- Job: the upright wall between a wet tray and the electronics tower of a table-top machine. It holds up the tower's lid and lets leads through.
- Datum: middle of the wall at the base's top; y across, z up.
- Base, 4 mm thick: two slots 4.2 mm wide, at y = 23.9 to 44.1 on each side.
- Side panels, 4 mm thick, inner faces at y = ±82: notches at z = 20.9 to 29.1, 48.9 to 65.1 and from 87.9 up.
- Lid, 4 mm thick, underside at z = 92: edge notches on each side at y = 8.9 to 27.1, 44.9 to 63.1 and 77.9 to 86.
- Leads up to 4.5 mm thick lie near the base at y = ±60 to ±72, up to z = 22; their plugs are up to 14 mm wide.
- Load: the lid's weight only. The tray stands clear of the wall.
- Quantity: one a year.

Every neighbour is slotted for a panel about 4 mm thick, so this is one laser-cut sheet of 4 mm plywood, glued on three sides. The load is small, and the joints do the locating.

Two tabs enter the base, three fingers a side enter the side panels, and the top fingers come flush with the lid. The 0.1 mm play lies in the neighbours' slots, so the wall is cut to nominal size.

The free choice is the lead openings. There are two, 26 mm wide and 32 mm high, at y = 50 to 76 on each side. They pass the widest plug as well as its lead. They are open at the bottom, so the leads can lie flat on the base. Six millimetres of wood remain beside each tab and at each outer edge. The middle stays closed toward the tray.

CAD program (build123d, mm):

```python
"""Inner wall, drawn flat: x here is the brief's y, y here is the brief's z plus 12, and z is the thickness."""

from build123d import *

PLY = 4
FOOT = 8
BASE_W = 172
DECK = FOOT + PLY  # top of the base
INSIDE = BASE_W / 2 - PLY  # inner face of the side panels
RIM = 108  # top of tray and tower
CORNER_FINGERS = [(33, 41), (61, 77), (100, RIM)]  # upward, into the side panels
LID_FINGERS = [(9, 27), (45, 63), (78, BASE_W / 2)]  # across the wall, each side of the middle
END_TAB = (24, 44)
END_WAY = (50, 76, 44)


def span(x0, x1, y0, y1):
    """A rectangle between two x and two y."""
    return Pos((x0 + x1) / 2, (y0 + y1) / 2) * Face.make_rect(abs(x1 - x0), abs(y1 - y0))


def both(spans):
    """Spans across the wall, on each side of the middle."""
    return [*spans, *[(-b, -a) for a, b in spans]]


def end_wall(top):
    """Outline without the lid's fingers: panel, tabs, side fingers and lead openings."""
    with BuildSketch() as wall:
        add(span(-INSIDE, INSIDE, DECK, top))
        for a, b in both([END_TAB]):
            add(span(a, b, FOOT, DECK))
        for side in (-1, 1):
            for a, b in CORNER_FINGERS:
                add(span(side * INSIDE, side * BASE_W / 2, a, b))
            add(span(side * END_WAY[0], side * END_WAY[1], DECK, END_WAY[2]), mode=Mode.SUBTRACT)
    return wall.sketch


with BuildPart() as wall:
    with BuildSketch():
        add(end_wall(RIM - PLY))
        for a, b in both(LID_FINGERS):
            add(span(a, b, RIM - PLY, RIM))
    extrude(amount=PLY)

result = wall.part
```
